This piece finishes the starboard wing of a cargo aircraft outboard of its last rib and carries the position light. The rib's flat outer face stands 3390 mm from the centreline, where the aerofoil has a chord of 544 mm, 11 % thickness and 1.2 % camber; the chord shrinks by 0.32 mm for each millimetre outboard, with a straight trailing edge. Measured ahead of the trailing edge and above the chord line, a 16 mm control tube turns at 220 and 3 and stands 2 mm out of the rib, two rivet tails 6 mm across stand 5.6 mm out of it at 345 and 425, both at 6, and a lamp 90 x 26 with a clear cover 176 x 52 must sit on the outer end at 300 and 5, fed by a 3 mm lead. Air loads are about 3 kPa, it is out in all weathers, and 25 are made a year.

A light needs a seat, and that shapes the tip. A fully rounded end would leave nowhere flat for a cover 52 mm high, since the section is only about 57 mm thick. So the tip carries the aerofoil on for 75 mm and rounds only its last 14 mm, keeping 99 % of the thickness at the end face. At 92 % the cover would hang over the edge by up to 1.5 mm at its lower front and upper rear, where its 2 mm wall would have only 0.5 mm to stand on. At 99 % the whole wall stands on the face, with about 0.1 mm to spare at the lower front, the tightest spot.

I print it in PA12 and paint it. The shape is hollow and curved, the load is small, and 25 a year don't justify a mould.

The inside is open towards the rib, with 2 mm walls, and clears the end of the control tube and the rivet tails. The nose and the last 63 mm of the tail stay solid. The tail is still about 22 mm thick where the hollow ends, so 2 mm walls could run on to some 20 mm from the trailing edge; left solid, it costs about 30 g and gives the glue a broad face on the rib. About 12 mm of material closes the outer end and backs the lamp, with an 8 mm hole for its lead. The open rim is bonded to the rib over a 0.15 mm glue line.

The part in build123d (millimetres):

```python
"""Wing tip starboard: drawn to port, then mirrored to negative x.

x runs from the aircraft's centreline, y aft and z up; the trailing edge lies at y = 5500 and the chord line at z = 1292.
"""

import math
from functools import cache
from build123d import *

SKIN = 0.6
PRINT_WALL = 2.0
BOND = 0.15  # glue line
WING = dict(root=(700, 1400), tip=(3465, 520), edge=5500, z=1292, thick=0.11, camber=0.012)
TRAILING_EDGE = 2 * (SKIN + BOND)
CUTOUT_X = (778, 2062)
HINGE_RIB_T = 5
RIB_X = dict(root=637, inner=CUTOUT_X[0] - HINGE_RIB_T, fillet=810, nacelle=1420, outer=CUTOUT_X[1], servo=2240, mid=2820, tip=3385)
WING_END = RIB_X["tip"] + HINGE_RIB_T
ELEVON_Z = 1295
LIGHT_Y = 5200


def steps(first, last, count):
    return [first + (last - first) * k / count for k in range(count + 1)]


def curve(points, closed=False):
    return Edge.make_spline([Vector(p) for p in points], periodic=closed, parameters=list(range(len(points) + closed)))


def outline(*runs):
    """A closed face from runs of points: a run of several is a spline, and straight lines link the runs."""
    edges = []
    for run, following in zip(runs, runs[1:] + runs[:1]):
        if len(run) > 1:
            edges.append(curve(run))
        if (Vector(run[-1]) - Vector(following[0])).length > 1e-6:
            edges.append(Edge.make_line(run[-1], following[0]))
    return Face(Wire(edges))


def normal(surface, u, v):
    return (surface(u + 1e-4, v) - surface(u - 1e-4, v)).cross(surface(u, v + 0.1) - surface(u, v - 0.1)).normalized()


def inside(surface, u, v, depth, plate=0, axis=Vector(0, 1, 0)):
    """The point at depth under a surface, in the same section; plate: the thickness of a square-cut rib centred there."""
    out = normal(surface, u, v)
    lean = out.dot(axis)
    return surface(u, v) - (out - axis * lean) * ((depth + abs(lean) * plate / 2) / (1 - lean**2))


def bore(diameter, start, way, length):
    return Solid.make_cylinder(diameter / 2, length, Plane(start, z_dir=way))


SPANWISE = Vector(1, 0, 0)


def chord(plan, x):
    (x0, c0), (x1, c1) = plan["root"], plan["tip"]
    return c0 + (c1 - c0) * (x - x0) / (x1 - x0)


def aerofoil(plan):
    def surface(u, x):
        """From the trailing edge over the top (u = -1) round the nose (0) and back underneath (1)."""
        c, s = chord(plan, x), u * u
        camber = plan["camber"] * 6.75 * s * (1 - s) ** 2
        half = plan["thick"] * 1.06 * u * (1 - s) * (1 + 0.6 * s)
        return Vector(x, plan["edge"] - c * (1 - s), plan["z"] + c * (camber - half) - u * s * TRAILING_EDGE / 2)
    return surface


wing = aerofoil(WING)


def foil_section(surface, x, first=0.0, last=1.0, depth=0.0, plate=0.0):
    """The aerofoil at x, depth under the skin, between two values of u."""
    def run(us):
        return [inside(surface, u, x, depth, plate, SPANWISE) for u in us]
    if first == 0:
        return outline(run(steps(-last, last, 40)))
    return outline(run(steps(-last, -first, 14)), run(steps(first, last, 14)))


def tip_cap(plan, surface, first, last, end_thickness):
    """A hollow tip that continues the aerofoil and rounds off its last 14 mm."""
    def section(x, full):
        points = [surface(u, x) for u in steps(-1, 1, 40)]
        middle = plan["edge"] - chord(plan, x) / 2
        return outline([(x, middle + (p.Y - middle) * (0.9 + 0.1 * full), plan["z"] + 1 + (p.Z - plan["z"] - 1) * full) for p in points])

    turns = steps(0, math.acos(end_thickness), 4)
    with BuildPart() as cap:
        loft([section(first, 1), section(last - 14, 1)], ruled=True)
        loft([section(last - 14 + 14 * math.sin(t) / math.sin(turns[-1]), math.cos(t)) for t in turns])
        loft([foil_section(surface, x, 0.12, 0.94, PRINT_WALL) for x in (first - 1, last - 12)], ruled=True, mode=Mode.SUBTRACT)
    return cap.part


@cache
def make_wing_tip_port():
    with BuildPart() as tip:
        add(tip_cap(WING, wing, WING_END + BOND, WING["tip"][0], 0.99))  # the light's cover needs nearly the full thickness to stand on
        add(bore(8, (WING_END, LIGHT_Y, ELEVON_Z + 2), SPANWISE, 100), mode=Mode.SUBTRACT)
    return tip.part


part = make_wing_tip_port()
plane = Plane.YZ

with BuildPart() as other_hand:
    add(mirror(part, about=plane, mode=Mode.PRIVATE))

result = other_hand.part
```
